One pole of a welding transformer needs a terminal that passes 4.6 kA at half duty from the winding to a bus bar. Measure forward from the transformer's front frame, sideways from its middle plane and outward from its centre line. The winding's tab ends 6 mm forward; it lies 7 to 21 mm to one side and 23 to 43 mm outward. The bus bar, 38 mm wide, meets a flat face 26.5 mm forward. Two M8 screws, 10 mm either side of the middle and 29 mm outward, enter this face by 13.4 mm and pull 6 kN each. A steel plate's window leaves 24 mm to each side and 47 mm outward. A live bridge reaches 11 mm outward. The winding is furnace brazed. 200 a year.

The terminal steps the current from a tab on one side to a bar in the middle, so I want a short, solid block. Copper is the natural choice: it brazes to the tab and wastes least heat. I mill it from flat bar.

It is 42 mm wide and runs from 15 to 43 mm outward. That leaves 4 mm to the bridge, 3 mm to the window's sides and 4 mm to its end. The bar has 28 mm of height to lie on, over its whole width.

A rebate 6 mm deep takes the tab, which is thus brazed on its end and on one flank, and is located before the furnace.

Brazing leaves copper soft, so the threads are long: 15.5 mm. The 13.4 mm in use shear on about 250 mm², and 6 kN gives 24 MPa. The drilled holes end 1.3 mm before the rebate, so no braze can run into them.

The part in CadQuery (millimetres):

```python
"""Lower pad.

x runs rearward, with the front frame's face at x = -26.5, so the bar's face is at x = -53;
y runs sideways from the middle plane, with the tab on the side of -y; z runs outward from the centre line.
"""

from math import radians, tan
import cadquery as cq

SIDES = (-1, 1)
PITCH = {8: 1.25}
POINT = 140  # angle of the drills' points

PLATE_END = 29.5
JOINT_Y = 10
CORE_X = 56
FRAME_L = CORE_X - PLATE_END
WINDOW_Z = (20.5, 45.5)
BARRIER_T = 0.5
BARRIER_OVER = 2
TURN_T = 12
LID_T = 2
TURN_Y = 7
BARRIER_OUT = WINDOW_Z[1] - BARRIER_T
COIL_OUT = BARRIER_OUT - BARRIER_OVER
PAD_Y = TURN_Y + TURN_T + LID_T
TAB_END = -FRAME_L - 6
EAR_Z = 11
PAD_LOW = EAR_Z + 4
LOWER_PAD = (3 - CORE_X, 29)


def tapped(size, length):
    """Tool for a blind tapped hole that runs along +x from the origin."""
    pitch = PITCH[size]
    d = round(size - pitch + 0.001, 1)
    depth = round(length + 2 * pitch, 1)
    tip = d / 2 / tan(radians(POINT / 2))
    return (
        cq.Workplane("XY")
        .polyline([
            (0, 0),
            (0, size / 2),
            (length, size / 2),
            (length, d / 2),
            (depth, d / 2),
            (depth + tip, 0),
        ])
        .close()
        .revolve(360, (0, 0), (1, 0))
    )


def terminal_pad(face):
    notch = (
        cq.Workplane("YZ", origin=(TAB_END, 0, 0))
        .moveTo(-PAD_Y - 10, PAD_LOW - 12)
        .lineTo(-TURN_Y, PAD_LOW - 12)
        .lineTo(-TURN_Y, COIL_OUT + 12)
        .lineTo(-PAD_Y - 10, COIL_OUT + 12)
        .close()
        .extrude(-FRAME_L - TAB_END)
    )
    return (
        cq.Workplane("XY")
        .box(-FRAME_L - face, 2 * PAD_Y, COIL_OUT - PAD_LOW, centered=False)
        .translate((face, -PAD_Y, PAD_LOW))
        .cut(notch)
    )


piece = terminal_pad(LOWER_PAD[0])
for y in SIDES:
    piece = piece.cut(tapped(8, 15.5).translate((LOWER_PAD[0], y * JOINT_Y, LOWER_PAD[1])))

result = piece
```
